- Closes the rear of a small hanging cabinet, keeps the case square and backs a glued felt lining.
- Recess that it lies in: 291 wide and 353 high, with room for a 3 mm panel at the top edge and 4 mm elsewhere, felt included.
- Ledge of frame wood in the recess: about 8 mm at each side and at the foot, 9 at the head.
- Two steel hangers lie on its rear face at the head. Their 3 mm screws go on into the top board, 31 mm apart in each pair, the pairs centred 100 either side of the middle and 4 below the recess's upper edge.
- Each hanger carries 40 N: half of the case's own 20 N and of 20 N on each of its three levels.
- Heated rooms, 35 to 70% humidity.
- The rear faces the wall; 5,000 a year.

A sheet that squares the case should not swell like a solid board, and nobody sees its rear. I choose 3 mm MDF, routed to 290 × 352 mm. That leaves 0.5 mm all round in the recess, so it drops in after the case is lacquered, and its edges still overlap the frame enough for staples.

The only other features are four 3.2 mm holes for the hanger screws. They let the screws pass freely and bite in the top board, so the weight does not depend on thread in thin MDF. The holes lie 3.5 mm from the upper edge, which leaves 1.9 mm of sheet above them. That is thin, but there the panel is only clamped between steel and wood.

CAD program (CadQuery, mm):

```python
"""Back. The origin is the middle of the felted face; y points up, z to the wall."""

import cadquery as cq

CASE_H = 336
PAD_T = 2
BASE_T = 12
FLOOR = PAD_T + BASE_T
CEILING = FLOOR + CASE_H
BACK_W = 290
BACK_T = 3
BACK_ROOM = 0.5
BACK_LOW = 8
BACK_HIGH = 9
BACK_H = CASE_H + BACK_LOW + BACK_HIGH - 2 * BACK_ROOM
HANGER_X = 100
HANGER_SCREW_X = 15.5
HANGER_EDGE = 5
HANGER_Z = CEILING + HANGER_EDGE
CLEAR = 3.2

BACK_AT = FLOOR - BACK_LOW + BACK_ROOM + BACK_H / 2
HANGER_HOLES = [
    (hanger + x, HANGER_Z - BACK_AT)
    for hanger in (-HANGER_X, HANGER_X)
    for x in (-HANGER_SCREW_X, HANGER_SCREW_X)
]

result = (
    cq.Workplane("XY")
    .box(BACK_W, BACK_H, BACK_T, centered=(True, True, False))
    .faces(">Z")
    .workplane(origin=(0, 0, BACK_T))
    .pushPoints(HANGER_HOLES)
    .hole(CLEAR)
)
```
